The front radar stands on the drone's nose and needs a raised foot under it. Design that foot; we build 50,000 drones a year.

Heights count from the nose's flat top, and the radar's axis is the centre. The radar's underside is a flat disc of 107 mm at a height of 22 mm. It has three M4 threads, 8 mm deep, on a radius of 36 mm at 120 degree steps. M4 x 30 screws come up from inside the nose, through its 2.4 mm skin and your piece. The radar's lead rises through a 16 mm hole in the middle of the skin.

The radar weighs 0.52 kg. The foot is in full view, in sun, rain and fertiliser dust, and should pass smoothly from nose to radar.

Sun and appearance point to ASA, which keeps its colour outdoors without paint. It is injection-moulded as a shallow cup, open at the bottom.

The outside is 107 mm across at the top, flush with the radar, and flares to 110 mm on the nose. That blends the two and gives the mould its draft. Wall and top are both 2.4 mm thick, so the piece cools evenly.

A thin top alone would bend when the screws are tightened. Three 9.5 mm bosses therefore reach down to the nose and carry the clamping force straight through. Their holes taper from 5 mm at the bottom to about 4.5 mm, which guides the long screws upward. Skin and foot take 24.4 mm of the 30 mm screw, so 5.6 mm engages in the radar. A 16 mm hole in the top passes the lead.

The model, in OpenSCAD:

```openscad
// Radar plinth.

$fn = 180;

eps = 0.01;

CLEAR_4 = 4.5;
RADAR_D = 106;
RADAR_BAND = 22;
RADAR_SCREWS = [for (a = [0, 120, 240]) polar(36, a)];

r = RADAR_D / 2;

function polar(radius, angle) = [radius * cos(angle), radius * sin(angle)];

// A round boss or hole; draft narrows it toward the end.
module post(d, start, end, at = [0, 0], draft = 0) {
    translate(at)
        rotate_extrude()
            polygon([
                [0, start],
                [d / 2, start],
                [d / 2 - abs(end - start) * tan(draft), end],
                [0, end]
            ]);
}

// Top plate and drafted skirt, with a 1 mm fillet in the inner corner.
module shell() {
    rotate_extrude()
        offset(r = -1) offset(delta = 1)
            polygon([
                [8, RADAR_BAND],
                [r + 0.5, RADAR_BAND],
                [r + 2, 0],
                [r - 0.4, 0],
                [r - 1.8, RADAR_BAND - 2.4],
                [8, RADAR_BAND - 2.4]
            ]);
}

difference() {
    union() {
        shell();
        for (at = RADAR_SCREWS)
            post(9.5, RADAR_BAND - 1, 0, at, 1);
    }
    for (at = RADAR_SCREWS)
        post(CLEAR_4 + 0.5 + 2 * eps * tan(0.6), -eps, RADAR_BAND + eps, at, 0.6);
}
```
